In the track tensioner of an underwater crawler, a rod held in the 6 mm web of the idler's yoke guides a coil spring and sets how far the idler stands out; 120 are needed a year. Measured back from the web's rear face, the spring fills 135 mm (52 mm inside, 2.8 kN as fitted, 130 N/mm), then comes a fixed 10 mm seat with a 17 mm hole, then an M16 lock nut 19.6 mm high. The nut must let the idler out by another 10 mm for a worn track and draw it back by 25 to change one, while the idler's rim turns 8 mm in front of the web.

The nut's travel sets the length. Seat and nut end 164.6 mm behind the web, and 10 mm more for a worn track makes 174.6, so the rod reaches 176 mm. To draw the idler back by 25, the nut's face has to come to 120 mm; the M16 thread is 66 mm long and starts at 110.

Drawing back also squeezes the spring, to 2.8 + 25 × 0.13 = 6.0 kN. On the thread's 157 mm² that is 38 MPa, so S355 is ample, and it welds well to the yoke.

The rod is 16 mm bright bar, which needs only cutting, chamfering and threading. It passes through the web and ends flush with its front face, since a head or nut there would meet the idler's rim. The 1.5 mm chamfer at the free end starts the nut.

On its own the rod doesn't guide the spring: 16 mm inside 52 leaves 18 mm all round, so the spring could settle off centre and bend the rod. A loose acetal sleeve therefore goes over it inside the spring, 50 mm outside, 17 mm inside and 100 mm long. It keeps the spring within 0.5 + 1 = 1.5 mm of the rod's centre and is never pinched, as with the idler drawn back the spring is still 110 mm long.

The part in CadQuery (millimetres):

```python
"""Tension rod."""

import cadquery as cq

YOKE_T = 6
ROD_D = 16  # a loose acetal sleeve over it, 50 x 17 x 100, guides the spring
ROD_L = 176

result = (
    cq.Workplane("XY", origin=(0, 0, -YOKE_T))
    .circle(ROD_D / 2)
    .extrude(YOKE_T + ROD_L)
    .faces("<Z")
    .chamfer(1)
    .faces(">Z")
    .chamfer(1.5)
)
```
